This closes the right side of an oil-filled gear case that is also a lifting arm. Origin: third shaft, on the joint plane; x runs down the arm, y to its back.

Shafts at (0,0), (-103.4,-37.6) and (-174.1,-108.3), each with a 62 × 16 bearing starting at the joint plane. At the last one a 100 mm pivot journal bolts on outside: 50 mm spigot, 2.5 long, six M8 threads on an 82 circle, the first 15° from x toward y. It brings 14 kN, 27 mm beyond its seat. A 16 mm shift rail ends 11.8 beyond the joint at (-74,42).

Case threads, M8: (-251,-64), (-247,-159), (-159,-196), (-164,28), (-90,96), (20,97), (52,0), (10,-128), (-66,-160). Dowels, 8 mm, standing 13.5 beyond the joint: round at (-261,-113), diamond at (52,88). The case rim is 100 mm radius about the pivot, rises from that arc at 45° into a 40 mm corner, runs level at y=108 and is cut at x=60; below, it runs straight from the pivot's arc to (60,-118). Oil level is read at (-45,-45). 200 a year.

Gear centres and pivot all hang on this piece, so every seat should come from one set-up. I take 20 mm S355 plate, laser-cut to the case's outline, then machine all the holes together. It needs no pattern, and plate holds the pivot's pull well.

The bearing seats are 62.02 mm, 16.2 mm deep. The bearings are fitted to their shafts first, so the cover has to slide over the outer rings by hand. Behind each seat a 50 mm relief frees the inner ring; at two shafts it stops 3 mm short of the outside and keeps the oil in. At the pivot it goes through and centres the journal's spigot.

The journal's six screws go in from inside, with heads sunk 8.5 mm so they clear the joint. The shift rail gets a blind 16 mm hole, 12 mm deep. Two 8 mm dowel holes locate the cover, nine 9 mm holes clamp it, and a tapped M10 hole takes the level plug.

The part in CadQuery (millimetres):

```python
"""Right head cover."""

from math import asin, atan2, cos, degrees, dist, radians, sin, sqrt, tan
import cadquery as cq

CLEAR = {3: 3.4, 4: 4.5, 6: 7, 8: 9, 10: 11, 12: 13.5, 16: 17.5}  # clearance holes
LEAD_IN = 0.8
RING_PLAY = 0.02  # bores at the wide end of H7: the cover slides over the standing outer rings by hand
B6206 = (30, 62, 16)
SHAFT_BORE = B6206[1] + RING_PLAY
LEG_SLOPE = 45
LAY_SLOPE = 25
MODULE = 5
Z_PINION = 17
Z_WHEEL = 23
Z_LOW = 27
HEAD_R = 80
HEAD_BACK = 88
HEAD_END = 60
HEAD_RIM = 20
COVER_T = 20
COVER_SEAT = B6206[2] + 0.2
COVER_RELIEF = B6206[2] + 1
RAIL_SEAT = 12
COUNTERBORE = (14, 8.5)
DOWEL_D = 8
DOWEL_SOCKET = 15
TRUNNION_PCD = 82
PILOT_D = 50
LEVEL_AT = (-45, -45)
RAIL_AT = (-74, 42)
SELECTOR_D = 16


def polar(radius, angle, centre=(0, 0)):
    return (centre[0] + radius * cos(radians(angle)), centre[1] + radius * sin(radians(angle)))


def bolt_circle(pcd, count, start=0, centre=(0, 0)):
    return [polar(pcd / 2, start + k * 360 / count, centre) for k in range(count)]


def centres(teeth_a, teeth_b):
    return MODULE * (teeth_a + teeth_b) / 2


def heading(a, b):
    return degrees(atan2(b[1] - a[1], b[0] - a[0]))


SECOND = polar(centres(Z_PINION, Z_LOW), 180 + LEG_SLOPE - LAY_SLOPE)
INPUT = polar(centres(Z_PINION, Z_WHEEL), 180 + LEG_SLOPE, SECOND)
COVER_SCREWS = [*(polar(HEAD_R + 9, a, INPUT) for a in (150, 215, 280)), (-164, 28), (-90, 96), (20, 97), (52, 0), (10, -128), (-66, -160)]
COVER_DOWELS = [polar(HEAD_R + 7, 183, INPUT), (52, 88)]


def head_outline(offset, end=HEAD_END):
    """The gear case from the side: round about the pivot, level on top, and cut off at x = 60."""
    corner = 20
    crown = (HEAD_BACK - corner + INPUT[0] - INPUT[1] - (HEAD_R - corner) * sqrt(2), HEAD_BACK - corner)
    low = (110, -54)
    slope = heading(INPUT, low) + degrees(asin((HEAD_R - corner) / dist(INPUT, low)))  # of the underside
    big, small = HEAD_R + offset, corner + offset
    under = polar(big, slope - 90, INPUT)
    return (
        cq.Workplane("XY")
        .moveTo(end, HEAD_BACK + offset)
        .lineTo(crown[0], HEAD_BACK + offset)
        .threePointArc(polar(small, 112.5, crown), polar(small, 135, crown))
        .lineTo(*polar(big, 135, INPUT))
        .threePointArc(polar(big, (135 + slope + 270) / 2, INPUT), under)
        .lineTo(end, under[1] + (end - under[0]) * tan(radians(slope)))
        .close()
    )


def make_right_head_cover():
    """Its inner face lies at z = 0."""
    shafts = [INPUT, SECOND, (0, 0)]
    return (
        head_outline(HEAD_RIM)
        .extrude(-COVER_T)
        .pushPoints(shafts)
        .hole(SHAFT_BORE, COVER_SEAT)
        .pushPoints([RAIL_AT])
        .hole(SELECTOR_D, RAIL_SEAT)
        .faces(">Z")
        .edges("%CIRCLE")
        .filter(lambda edge: edge.IsClosed())
        .chamfer(LEAD_IN)
        .pushPoints(shafts)
        .hole(PILOT_D, COVER_RELIEF)
        .pushPoints([INPUT])
        .hole(PILOT_D)
        .pushPoints(COVER_SCREWS)
        .hole(CLEAR[8])
        .pushPoints(bolt_circle(TRUNNION_PCD, 6, 15, INPUT))
        .cboreHole(CLEAR[8], *COUNTERBORE)
        .pushPoints(COVER_DOWELS)
        .hole(DOWEL_D, DOWEL_SOCKET)
        .pushPoints([LEVEL_AT])
        .hole(10)
    )


result = make_right_head_cover()
```
